A wire terminal needs a moving piece that a screw pulls toward a fixed brass tail, squeezing stranded copper between them. There are three in each plug, so 600,000 a year.

Measure from the screw's axis and the tail's inner face. The screw is No. 10-32, turns in place, and ends 6.1 mm beyond that face. Its pull is 2,340 N.

The wire lies parallel to the tail in a lane from 2.4 to 6.4 mm to one side of the screw. On the other side, two 0.8 mm high dimples on the tail, 1.4 mm across their tops, stand 3.9 mm from the axis and 4.2 mm up and down the wire's direction. The piece rests on these and tilts by up to 5 degrees. The screw rocks with it, since the seat under its head slopes on the wire's side.

Pocket walls stand 6.4 mm away on the wire's side and at least 5.2 on the other. Along the wire the pocket is free for 7 mm each way from the axis, and its back wall is 7 mm from the tail. Fully open, the lane must be 4 mm. Nothing but the walls may stop it turning.

With 7 mm behind the tail and 4 of it kept for the wire, 3 mm is left for the plate. That gives 3 / 0.794 = 3.8 threads. The shear at the thread's outside is 2,340 / (π × 4.83 × 3) = 51 MPa, so the thread holds in C260 brass without a raised collar.

Bending asks more of the brass. The wire's middle is 4.4 mm from the axis and the dimples are 3.9, so the wire takes 2,340 × 3.9 / 8.3 = 1,100 N. The thread spreads the pull round the hole, half of it on each side at a mean of 1.4 mm from the axis. Across the hole that leaves 1,100 × 4.4 - 1,170 × 1.4 = 3,200 N mm, on a section of (12 - 4.83) × 3² / 6 = 10.8 mm³: about 300 MPa. Soft C260 yields at half of that or less, and the plate would bend and slacken its grip on the wire. Hard temper (H04) yields at about 430 MPa, so the strip must be ordered hard.

The plate is 11.2 mm wide, which leaves 0.2 mm to the walls, and they stop it turning. The tapped hole sits 0.6 mm off the middle. So the plate reaches 6.2 mm over the wire's lane and 5.0 mm over the dimples, and still has 2.6 mm of brass beside the hole. Along the wire it is 12 mm long, enough to cover both dimples.

It is flat and the same on both faces. A progressive die pierces, taps and blanks it from hard strip, and tumbling takes off the burrs. The corners have a 1.5 mm radius.

The part in FreeCAD (millimetres):

```python
"""Clamp plate. A flat nut, tapped off its middle, which draws the strands against the tail.

The origin is on the screw's axis, in the plate's face toward the tail; x runs along the wire, and +y toward the wire's lane.
"""

import FreeCAD as App
import Part
from FreeCAD import Vector

TERMINAL_Y = 0.6
PLATE_W, PLATE_H, PLATE_T = 11.2, 12, 3
TERMINAL_D = 4.83

plate = Part.makeBox(
    PLATE_H, PLATE_W, PLATE_T, Vector(-PLATE_H / 2, TERMINAL_Y - PLATE_W / 2, 0)
)
corners = [e for e in plate.Edges if abs(e.tangentAt(e.FirstParameter).z) > 0.99]
plate = plate.makeFillet(PLATE_T / 2, corners)
plate = plate.cut(Part.makeCylinder(TERMINAL_D / 2, PLATE_T + 2, Vector(0, 0, -1)))

result = plate
Part.show(result)
```
